Water and dust must stay out where the tracker's yoke turns on its base. The head is rated IP54, and a rubbing seal is ruled out because its drag would disturb the aiming. Heights are from the yoke's underside. The yoke has a recess there, 104 mm across and 2 mm deep, round an 80 mm hole. The fixed base below has a boss 114 mm across with its top at -3 mm, and round that a rim 122 mm across at -10 mm. A 76 mm steel neck rises through the middle. The yoke turns without end at up to 180°/s. Two covers that turn with it hang outside, at 62 mm radius. Keep 1 mm from whatever moves past. The base is ribbed and painted silver, and the joint should look like one more rib. Quantity: 500 a year.

With no rubbing seal allowed, the joint is closed by a path that water has to climb. A skirt on the yoke's side hangs down round the boss and laps it by 5 mm, with a 1 mm gap beside the boss and above it. The hem stops 2 mm over the rim, so drips can fall clear.

The ring is turned from aluminium 6061-T6. A raised step, 2 mm high and 103.9 mm across, fits the yoke's recess and is bonded there. It can sit at most 0.05 mm off centre, which hardly touches the 1 mm gap. The 80 mm bore leaves 2 mm round the neck.

Outside it measures 122 mm, like the base, and is painted the same silver, so it reads as the top rib. That also leaves 1 mm to the covers. The skirt is 3 mm thick.

The part in OpenSCAD (millimetres):

```openscad
// Base labyrinth. A cap under the yoke whose skirt laps over the base, and looks like its top rib. z = 0 is the yoke's underside.

$fn = 180;

GLUE = 0.1;
BASE_D = 122;
BASE_RIM = 94;
BASE_TOP = 101;
BASE_BOSS_D = 114;
LABYRINTH_GAP = 1;
LABYRINTH_PILOT = 104;
NECK_D = 76;
YOKE_Z = 104;

r = BASE_D / 2;
pilot = (LABYRINTH_PILOT - GLUE) / 2;
neck = NECK_D / 2 + 2 * LABYRINTH_GAP;
skirt = BASE_BOSS_D / 2 + LABYRINTH_GAP;
roof = BASE_TOP + LABYRINTH_GAP - YOKE_Z;
hem = BASE_RIM + 2 - YOKE_Z;
fillet_r = 0.5;

// Points on an arc about (u, v), from angle a to angle b.
function arc(u, v, radius, a, b, steps = 12) =
    [for (i = [0 : steps])
        let (t = a + (b - a) * i / steps)
        [u + radius * cos(t), v + radius * sin(t)]];

module ring() {
    rotate_extrude()
        polygon(concat(
            [[neck, roof]],
            arc(skirt - fillet_r, roof - fillet_r, fillet_r, 90, 0),
            [[skirt, hem]],
            arc(r - fillet_r, hem + fillet_r, fillet_r, -90, 0),
            [[r, 0], [pilot, 0], [pilot, 1.5], [pilot - 0.5, 2], [neck, 2]]
        ));
}

ring();
```
